We need a bearing block for each end of a circuit breaker's main shaft, 4,000 a year in all. The same block should fit left and right.

The steel journal is 15.94 mm in diameter and 9.2 mm long, and ends in a 20 mm shoulder that should run against your block. The shaft's axis lies 13 mm in front of a flat moulded wall. The wall has M6 threads 23 mm above and below the axis, for socket screws with 10 mm heads, driven from the front.

You have 13 mm along the shaft from its shoulder, and 22 mm in front of the axis.

The shaft swings 50° and back for each operation, at high speed but with long rests between. When the contacts are closed, the nearest pole pushes it away from the wall with 1.5 kN; assume that this bearing takes it all. It will get grease at assembly and little care after that.

The movement is short and rare, and the load pulls the block off its wall. A plain bore in solid brass is enough: 1,500 N on 16 x 9 mm of journal is about 10 MPa, and brass runs well on steel with a little grease. Free-cutting C360 is quickly milled from bar and reamed, and needs no separate bush.

The block is 12 mm wide, just enough to seat the 10 mm screw heads, and 1 mm inside the room allowed. There is 6 mm of brass in front of the 16 mm bore, where the push lands, and 5 mm behind it.

The foot is 60 mm long and 8 mm thick. Each screw holds 750 N, 6 mm from where the foot meets its 3 mm fillet: 750 x 6 / 128 mm³ = 35 MPa. That fillet ends 17 mm from the axis, so the heads, which begin at 18 mm, sit flat.

The shape is symmetrical about both middle planes that cross the foot, so one piece serves both ends.

CAD program (OpenSCAD, mm):

```openscad
// Shaft bearing.

$fn = 96;

CASE_Y = 135;
MAIN_SHAFT = [122, 205];
BLOCK_BOLTS = [-23, 23];

foot = CASE_Y - MAIN_SHAFT[0];
width = 12;
flange = 8;
flange_length = 60;
block = 14;         // from the shaft's axis to the block's sides
block_r = 10;
flange_r = 3;
bore_d = 16;
bolt_d = 6.6;
eps = 0.01;

// The bearing's outline in (y, z), with the shaft at the origin.
module outline() {
    // rounds the inner corners between block and flange
    offset(r = -flange_r) offset(delta = flange_r) {
        hull() {
            for (z = [-1, 1])
                translate([block_r - block, z * (block - block_r)])
                    circle(r = block_r);
            translate([0, -block])
                square([foot, 2 * block]);
        }
        translate([foot - flange, -flange_length / 2])
            square([flange, flange_length]);
    }
}

difference() {
    rotate([90, 0, 90])
        linear_extrude(height = width, center = true)
            difference() {
                outline();
                circle(d = bore_d);
            }

    for (z = BLOCK_BOLTS)
        translate([0, 0, z])
            rotate([-90, 0, 0])
                cylinder(d = bolt_d, h = foot + eps);
}
```
